In a robot's elbow, a belt pulley at the rear drives a hollow reducer at the front. The wrist's cables run through the middle of both, in a thin tube that doesn't turn with them.

Measured from the rear end of the reducer's input, along the axis:
- Reducer input: 41.96 mm outside, 29 mm bore, six M3 threads on a 35.5 mm circle.
- Ball bearing 20 × 32 × 7, its front side at 147.8 mm.
- Pulley with a 20 mm bore, from 157.6 to 177.9 mm, its M4 set screw at 161.4 mm.
- Cable tube, 15 mm outside. Its rear end runs in a bush 15 × 17 × 10, which this part carries.
- A fixed guard surrounds it: 54 mm bore up to 14 mm, 30 mm bore from 27 to 147 mm.
- 1,500 rpm, 4 N m at starting, belt pull about 200 N.
- 300 a year.

The cable tube sets the bore and the bearing sets the outside, so the wall is what is left between them. A 16 mm bore clears the 15 mm tube by 0.5 all round. Under the 20 mm bearing, 2 mm of wall remains.

That is ample for the torque. Even at the set screw's flat, where 1.5 mm is left, the stress is 4,000 / (2 × 254 mm² × 1.5) = 5 MPa. C45 is turned from bar, drilled from both ends because the shaft, with its lip, is 181.5 mm long.

At the front, a 48 mm flange 6.5 thick takes the six M3 screws. A 3 mm lip slips over the reducer's input and centres the shaft on it. From there the shaft is 22 mm thick, 4 mm clear of the guard, up to the shoulder for the bearing.

Behind the bearing the seat drops to 19.98 mm, so the pulley slides on. A flat 0.5 deep takes its set screw. The last 10 mm are bored to 17 for the bush, which starts behind the flat, so the two don't thin the same wall.

The part in CadQuery (millimetres):

```python
"""Drive shaft."""

import cadquery as cq

LEAD_IN = 0.5  # chamfer of seats and spigots
PLAY = 0.04  # half of it comes off the diameter of the pulley's seat
JOURNAL_FIT = 0.01
FLOAT = 0.3  # between a supporting bearing's outer ring and the floor of its seat: the reducer on the same shaft locates it
CLEARANCE = {3: 3.4, 4: 4.5, 5: 5.5, 6: 6.6, 8: 9, 10: 11, 12: 14}
COLLAR_X = 112

FLAT = 0.5
R4_X = COLLAR_X
R4_IN = -33.5
R4_IN_D = 42
SHAFT_BEARING = (20, 32, 7)
SHAFT_D = 22
SHAFT_BORE = 16
SHAFT_CUP_D = 48
SHAFT_END = -100
LINER_BEARING = (15, 17, 10)
BELT_PLATE_X = -69
SCREW_D, SCREW_GRIP, SCREW_PCD, SCREW_COUNT = 3, 6.5, 35.5, 6
SHAFT_L, SHAFT_SHOULDER = R4_X + R4_IN - SHAFT_END, R4_X + R4_IN - BELT_PLATE_X + FLOAT
SHAFT_FLAT = SHAFT_L - 21, SHAFT_L - 13
SHAFT_JOURNAL, SHAFT_SEAT, BUSH_FLOOR = SHAFT_BEARING[0] + JOURNAL_FIT, SHAFT_BEARING[0] - PLAY / 2, SHAFT_L - LINER_BEARING[2]

# (radius, height), with a lead-in at the square outside corners
SHAFT_OUTLINE = [
    (SHAFT_BORE / 2, LEAD_IN),
    (SHAFT_BORE / 2 + LEAD_IN, 0),
    (R4_IN_D / 2, 0),
    (R4_IN_D / 2, -3 + LEAD_IN),
    (R4_IN_D / 2 + LEAD_IN, -3),
    (SHAFT_CUP_D / 2 - LEAD_IN, -3),
    (SHAFT_CUP_D / 2, -3 + LEAD_IN),
    (SHAFT_CUP_D / 2, SCREW_GRIP - LEAD_IN),
    (SHAFT_CUP_D / 2 - LEAD_IN, SCREW_GRIP),
    (SHAFT_D / 2, SCREW_GRIP),
    (SHAFT_D / 2, SHAFT_SHOULDER),
    (SHAFT_JOURNAL / 2, SHAFT_SHOULDER),
    (SHAFT_JOURNAL / 2, SHAFT_FLAT[0] - 1),
    (SHAFT_SEAT / 2, SHAFT_FLAT[0]),
    (SHAFT_SEAT / 2, SHAFT_L - LEAD_IN),
    (SHAFT_SEAT / 2 - LEAD_IN, SHAFT_L),
    (LINER_BEARING[1] / 2 + LEAD_IN, SHAFT_L),
    (LINER_BEARING[1] / 2, SHAFT_L - LEAD_IN),
    (LINER_BEARING[1] / 2, BUSH_FLOOR),
    (SHAFT_BORE / 2, BUSH_FLOOR),
]

shaft = cq.Workplane("XZ").polyline(SHAFT_OUTLINE).close().revolve(360, (0, 0), (0, 1))

flat = (
    cq.Workplane("XY", origin=(SHAFT_BEARING[0] / 2 - FLAT, 0, SHAFT_FLAT[0]))
    .box(SHAFT_D / 2, 2 * SHAFT_D, SHAFT_FLAT[1] - SHAFT_FLAT[0], centered=(False, True, False))
)

screw_holes = (
    cq.Workplane("XY", origin=(0, 0, -0.5))
    .polarArray(SCREW_PCD / 2, 0, 360, SCREW_COUNT)
    .circle(CLEARANCE[SCREW_D] / 2)
    .extrude(SCREW_GRIP + 1)
)

result = shaft.cut(flat).cut(screw_holes)
```
